Operators switch a 250 A breaker with this handle, pushing with up to 120 N. It rides on a steel yoke that counts as live: allow 14 mm creepage to the cover window, and keep this closed throughout.

In mm, at ON: y from mid-length toward line end, z from mounting plate. The pivot is at y 1.4, z 52; the handle swings 32° toward −y. Nothing may pass z 125.

The yoke's bridge is 34.6 wide and 2 thick, y −9.6 to 1.6, front face z 81.5, with 4.1 holes at x 0 and ±7.5, y −4. A 4 mm pin for springs at y 9, z 80.7 lies in notches open to the front; keep it in. The notches are in the yoke's two ears, y 4.3 to 13.5, which stand no higher than z 81.3; the pin reaches z 82.7. Ears and pin are as wide as the bridge. The springs, 11.4 in outside diameter, hook over the pin at x ±9.4. The window is 15.6 wide, y −7 to 23 at z 80, and 16.1 wide, y −16.4 to 26.4 at z 96. Behind it the cover has radius 35.9 about the pivot. Yearly need: 60,000.

Grip, insulating cap and window shutter are one injection moulding in flame-retarded, glass-filled polyamide. As a thermoplastic it can be heat staked: three 4 mm pegs pass through the yoke and are formed into 6 mm heads.

The cap is 38.6 mm wide and closes over the bridge and the pin, which it traps in its notches. Its sides reach 2 mm below the bridge's underside, so a surface path from the yoke must go round the rim.

A curved skirt of 35.5 mm radius runs 0.4 mm inside the cover. Behind the grip it extends 77° from the vertical. After the 32° swing 45° remain, still past the window's edge at about 37°.

The grip is about 13 mm wide and 6.4 mm thick, cored to walls of about 2 mm to avoid sinks. With 120 N at its tip, 22 mm above the skirt, the root sees 2,650 N mm / 87 mm³ = 30 MPa, which this material carries.

The part in CadQuery (millimetres):

```python
"""Handle. Its cap shrouds the top of the yoke, which counts as live: 14 mm of creepage lie between that and the window."""

import cadquery as cq

WIDTH = 107
DRAFT = 0.5
FACE = 88
SIDE = WIDTH / 2
SIDES = (-1, 1)
YOKE = (1.4, 52)
ANCHOR = (9, 80.7)
PIN_D = 4
PLATE_X = 17.5
YOKE_T = 2
SPRING_X = 9.4
BRIDGE_Y = (-9.6, 1.6)
BRIDGE_Z = 81.5
EAR_Y = (4.3, 13.5)
PEGS, PEG_D, PEG_HEAD, CAP_X, CAP_Z = [(x, sum(BRIDGE_Y) / 2) for x in (-7.5, 0, 7.5)], 4, (6, 1.2), 19.3, 77.5  # the handle's seat on the yoke
SKIRT_R, SKIRT_T, SKIRT_X, SKIRT_END, GRIP_W, GRIP_Y, GRIP_Z = 35.5, 2, 12, 60, 13, (9.6, 16), 107.7


def block(x0, x1, y0, y1, z0, z1, taper=DRAFT):
    """A block from z0 to z1; it narrows toward z1 by the taper."""
    base = cq.Plane(origin=((x0 + x1) / 2, (y0 + y1) / 2, z0), xDir=(1, 0, 0), normal=(0, 0, z1 - z0))
    return cq.Workplane(base).rect(x1 - x0, y1 - y0).extrude(abs(z1 - z0), taper=taper)


def post(x, y, d, z0, z1):
    return cq.Workplane("XY", origin=(x, y, z0)).circle(d / 2).extrude(z1 - z0)


def across(corners, x0, x1):
    """A (y, z) profile, extruded along x."""
    return cq.Workplane("YZ", origin=(x0, 0, 0)).polyline(corners).close().extrude(x1 - x0)


def axle(centre, d, x0, x1):
    return cq.Workplane("YZ", origin=(x0, *centre)).circle(d / 2).extrude(x1 - x0)


staked = True

back, (head_d, head_h), inside = BRIDGE_Z - YOKE_T, PEG_HEAD, 2 * (SKIRT_R - SKIRT_T)

handle = (
    block(-GRIP_W / 2 - 0.2, GRIP_W / 2 + 0.2, *GRIP_Y, 83, GRIP_Z)
    .faces(">Z").edges("|X").fillet(1.2)
    .union(across([(GRIP_Y[1] - 1, 82), (GRIP_Y[1] + 3, 82), (GRIP_Y[1] - 1, 90)], -GRIP_W / 2, GRIP_W / 2))
    .union(axle(YOKE, 2 * SKIRT_R, -SKIRT_X, SKIRT_X))
    .union(axle(YOKE, inside, -CAP_X, CAP_X))
)
hollow = axle(YOKE, inside, -CAP_X, CAP_X).cut(
    block(-CAP_X, CAP_X, BRIDGE_Y[0] - 2.2, EAR_Y[1] + 3.2, FACE, CAP_Z)
)
handle = handle.cut(hollow).intersect(block(-SIDE, SIDE, -14, 40, SKIRT_END, 110, taper=0))

# rooms of yoke, anchor pin and springs, and the grip's core
rooms = (
    block(-PLATE_X, PLATE_X, BRIDGE_Y[0] - 0.15, EAR_Y[1] + 0.15, CAP_Z, BRIDGE_Z)
    .union(axle(ANCHOR, PIN_D + 0.2, 0.1 - PLATE_X, PLATE_X - 0.1))
    .union(block(-13.5, 13.5, ANCHOR[0], ANCHOR[0] + 5.95, CAP_Z, CAP_Z + 2, taper=0))
)
for s in SIDES:
    spring = block(
        s * SPRING_X - 1.3, s * SPRING_X + 1.3, ANCHOR[0] - 6.7, ANCHOR[0] + 5.9, 70, ANCHOR[1] + 4.1, taper=0
    )
    rooms = rooms.union(spring.edges("|X").fillet(6.2))
rooms = rooms.union(block(-4.4, 4.4, GRIP_Y[0] + 1.9, GRIP_Y[1] - 1.9, CAP_Z, GRIP_Z - 4))
handle = handle.cut(rooms)

for peg in PEGS:
    handle = handle.union(post(*peg, PEG_D, BRIDGE_Z, back - head_h * (1 if staked else (head_d / PEG_D) ** 2)))
    if staked:
        handle = handle.union(post(*peg, head_d, back, back - head_h))
for s in SIDES:
    handle = handle.cut(axle((sum(GRIP_Y) / 2, 101), 1.2, s * (GRIP_W / 2 - 0.1), s * GRIP_W))  # dimple for a lock clamp

result = handle
```
